Something must keep each front wheel of a pool robot on its fixed axle stub. The stub's end face is the datum: it is 27.4 mm across, has a hole for a 4.8 mm thread-forming screw in its middle, and round that an open ring recess between 5 and 11.3 mm radius. A 33 mm bushing ends flush with the stub. The turning wheel's acetal hub, 39.2 mm across, ends 0.4 mm short of it. A cover leaves 9 mm outward, which must also hold a screw head 4 mm high. The steering jet can push the wheel outward with 7 N while it turns at 24 rpm in pool water. Two are used per robot, 60,000 a year.

The part is a retaining face that a wet hub may rub on. Acetal slides well without grease and hardly swells in water, but the hub is acetal too, and acetal wears fast against itself. The jet's 7 N presses the hub's end with only about 0.02 MPa, so that wear would be slow to loosen the wheel, yet a different plastic avoids it at no change of shape. The disc is therefore unfilled PBT. That runs well on acetal and takes up little water, and a small two-plate mould makes it. It has no glass fibres, which would scrape the hub.

The disc is 39.4 mm across, enough to cover the whole end of the hub, and 2.5 mm thick. It sits on the stub and bushing, not on the wheel, so the hub keeps its 0.4 mm gap however tight the screw is. With the 4 mm screw head it takes 6.5 mm of the 9 mm available.

A tapered ring on the back, 21.6 mm across, dips 2 mm into the stub's recess. It brings the disc roughly to the middle before the screw goes in. The 5.4 mm hole passes the 4.8 mm screw freely.

CAD program (CadQuery, mm):

```python
"""Wheel disc."""

import cadquery as cq

WALL = 2.5
STUB = 28
BUSHING = 33


def make_wheel_disc():
    # unfilled PBT, because the hub that rubs on it is acetal
    disc = cq.Workplane("XY").circle(BUSHING / 2 + 3.2).extrude(WALL)
    ring = (
        cq.Workplane("XZ")
        .polyline([(6.5, 0), (STUB / 2 - 3.2, 0), (STUB / 2 - 3.4, -2), (STUB / 2 - 5, -2)])
        .close()
        .revolve(360, (0, 0), (0, 1))
    )
    return disc.union(ring).faces(">Z").workplane(origin=(0, 0, WALL)).hole(4.8 + 0.6)


result = make_wheel_disc()
```
